This housing turns loose clamp parts into a three-pole feed terminal for wires of 0.5 to 10 mm², two a pole, entering from both y sides. Datum: terminal centre, board top z = 0; poles at x = 0 and ±10.

For each pole it holds:

- a bar 5 x 2.5 x 26 mm along y, underside z = 9.9, slid in from one side
- a post 8.4 x 2 mm at y = 0, up to z = 13.9, entering from below and staked over the bar from above
- two cages 8 x 8 mm at y = ±7.5, from z = 0.2 to 17.4, which rise 5.2 mm but mustn't turn
- two screws at y = ±6.9, heads 5.7 x 2.2 mm with the underside at z = 24.4; they must turn without rising out

Cages and screws come in from below. A screwdriver applies 1.5 Nm, which must not reach the soldered posts. The board is 1.6 mm thick; 2.2 x 9.5 tapping screws may come up through it at (5, 14) and (−5, −14). Stay below z = 35 and inside x = ±19.4. V0 plastic; 5,000 a year.

Everything enters from below or from the back, so one PA6 V0 moulding can shut it all in. Slides form the wells, pockets, funnels and bar seats.

Each cage rises in a square pocket of 8.6 mm, which stops it from turning and leaves 1.4 mm of wall between poles. Above it a 6 mm well holds the screw's head under a step at z = 26.9. The opening over the step is 5.2 mm, enough for the screwdriver but not for the head.

The bar's seat is 0.06 mm narrower than the bar and grips it on both sides of the post. The tightening torque so goes into the housing and on to two tapping screws 29.7 mm apart: 1,500 / 29.7 = 50 N each. Their pilot holes are 1.8 mm wide and 9 mm deep.

Funnels narrow from 8.1 x 14.2 mm to 5.4 x 5.2 mm under the bar, so strands can't miss the cage. A shaft over each post admits the staking punch and later a test probe.

CAD program (build123d, mm):

```python
"""Feed body. It carries each bar at its middle and keys both its ends, and takes the clamp screws' torque to two screws in the board."""

from math import radians, tan
from build123d import *

DRAFT = 0.5
PRESS = 0.06
PLAY = 0.3
CUT = Mode.SUBTRACT
ON = (Align.CENTER, Align.CENTER, Align.MIN)
UNDER = (Align.CENTER, Align.CENTER, Align.MAX)
PILOT_D, PILOT_DEEP = 1.8, 9  # for the screws that hold the feed terminal on the board
FEED_PITCH = 10
FEED_D = 36.5
FEED_H = 28.7
FEED_XS, FEED_W = (-FEED_PITCH, 0, FEED_PITCH), 3 * FEED_PITCH
CLAMP_Y, PEG_Y, PEG_Z = 6.9, 14.9, 17.3
MOUTH_W, MOUTH_LOW, MOUTH_TOP = 8.1, 2.8, 17
THROAT_W, THROAT_TOP, THROAT_Y = 5.4, 9.9, 13.4  # for wire of 0.5 to 10 mm2
THROAT_LOW = 4.7
BAR_T, BAR_W, BAR_L = 2.5, 5, 26
POST_T = 2
POST_W = 8.4
POST_HORN = 1.5
CAGE_W = 8
CAGE_Y = 7.5
CAGE_ROOF = 5
SCREW_L = 12
SCREW_HEAD_D = 5.7
SCREW_HEAD_H = 2.2
FEED_SCREWS = [(side * FEED_PITCH / 2, side * 14) for side in (-1, 1)]
BAR_TOP, CAGE_STROKE = THROAT_TOP + BAR_T, THROAT_TOP - THROAT_LOW
CAGE_TOP, POST_TOP = BAR_TOP + CAGE_ROOF, BAR_TOP + POST_HORN
POCKET_W, POCKET_H = CAGE_W + 2 * PLAY, CAGE_TOP + CAGE_STROKE + 0.4
WELL_STEP = BAR_TOP + SCREW_L + SCREW_HEAD_H + PLAY


def symmetric(half):
    """A closed outline from its right half."""
    return half + [(-u, *rest) for u, *rest in reversed(half) if u]


def outline(corners, plane=Plane.XY):
    """A face from its corners (u, v) or (u, v, radius)."""
    with BuildSketch(plane) as sketch:
        with BuildLine():
            Polyline([corner[:2] for corner in corners], close=True)
        make_face()
        for u, v, *radius in corners:
            if any(radius):
                fillet(sketch.vertices().sort_by_distance((u, v, 0))[0], radius[0])
    return sketch.sketch


def drafted(section, *depths, mode=Mode.ADD, angle=DRAFT):
    """Extrudes a section by each depth, narrowing by the draft angle."""
    solids = []
    for face in section.faces():
        for depth in depths:
            way = face.normal_at() * depth
            prism = Solid.extrude(face, way)
            solids.append(prism.draft(prism.faces().filter_by(Plane(face), reverse=True), Plane(face.center(), z_dir=way), angle))
    add(solids, mode=mode)


def block(width, depth, z, rise, places=((0, 0),), mode=Mode.ADD, key=0):
    """Drafted blocks or pockets from height z; key bevels their two right corners."""
    with BuildSketch(Plane.XY.offset(z)) as plan:
        with Locations(*places):
            Rectangle(width, depth)
        if key:
            chamfer(plan.vertices().group_by(Axis.X)[-1], key)
    drafted(plan.sketch, rise, mode=mode)


def pilot(depth):
    """A cored hole for a board screw, up from the underside."""
    return Solid.make_cone(PILOT_D / 2, PILOT_D / 2 - depth * tan(radians(DRAFT)), depth)


face = FEED_D / 2
clamps, poles = [(x, y) for x in FEED_XS for y in (-CLAMP_Y, CLAMP_Y)], [(x, 0) for x in FEED_XS]
with BuildPart() as body:
    drafted(outline(symmetric([
        (face, -1), (face, 22, 0.9), (16.6, 22, 0.6), (15.2, 20.3), (13.7, 21.8), (13.7, 22.6), (13, 22.6), (12.4, 23.2),
        (12.4, 24), (11.7, 24), (10.9, 24.8), (12.8, 26.8, 1.5), (11, FEED_H + 0.2, 1.5)]), Plane.YZ), -FEED_W / 2, FEED_W / 2)
    Box(FEED_W, 2 * FEED_D, FEED_H, align=ON, mode=Mode.INTERSECT)
    block(POCKET_W, POCKET_W, 0, POCKET_H, [(x, y) for x in FEED_XS for y in (-CAGE_Y, CAGE_Y)], CUT)  # cage pockets
    block(7.4, 6.6, FEED_H, -5, poles, CUT)  # test wells
    block(7.4, 3.4, FEED_H, POST_TOP - FEED_H, poles, CUT)  # shafts for probe and staking punch
    block(POST_W + PLAY, POST_T + PLAY, 0, POST_TOP, poles, CUT)
    with Locations(*[(x, -BAR_L / 2, THROAT_TOP) for x in FEED_XS]):  # the bars' seats, open to the back
        Box(BAR_W - PRESS, FEED_D, BAR_T, align=(Align.CENTER, Align.MIN, Align.MIN), mode=CUT)
    with Locations(*FEED_SCREWS):
        add(pilot(PILOT_DEEP), mode=CUT)
    with Locations(*[(x, y, WELL_STEP) for x, y in clamps]):  # the well's step keeps the screw in
        Cylinder((SCREW_HEAD_D + PLAY) / 2, 4, align=UNDER, mode=CUT)
        Cone(2.6, 2.75, 5, align=ON, mode=CUT)
    for side in (-1, 1):
        for x in FEED_XS:  # wire funnels
            for y, w, low, top in ((face, MOUTH_W, MOUTH_LOW, MOUTH_TOP), *[(THROAT_Y - k, THROAT_W, THROAT_LOW, THROAT_TOP) for k in (0, 2)]):
                with BuildSketch(Plane.XZ.offset(side * y)):
                    with Locations((x, (low + top) / 2)):
                        Rectangle(w, top - low)
            loft(ruled=True, mode=CUT)
        with Locations(Plane((0, -side * PEG_Y, PEG_Z), z_dir=(side, 0, 0))):  # stacking peg in its dimple, and its socket at the other end
            with Locations((0, 0, FEED_W / 2)):
                Cone(1.9, 2.1, 0.4, align=UNDER, mode=CUT)
                Cylinder(1.5, 0.4, align=UNDER)
                Cone(1.5, 1.4, 4, align=ON)
            with Locations((0, 0, -FEED_W / 2)):
                Cone(1.55, 1.3, FEED_W - 3, align=ON, mode=CUT)
    ends = body.edges().group_by(Axis.X)
    chamfer(ends[0] + ends[-1], 0.4)

result = body.part
```
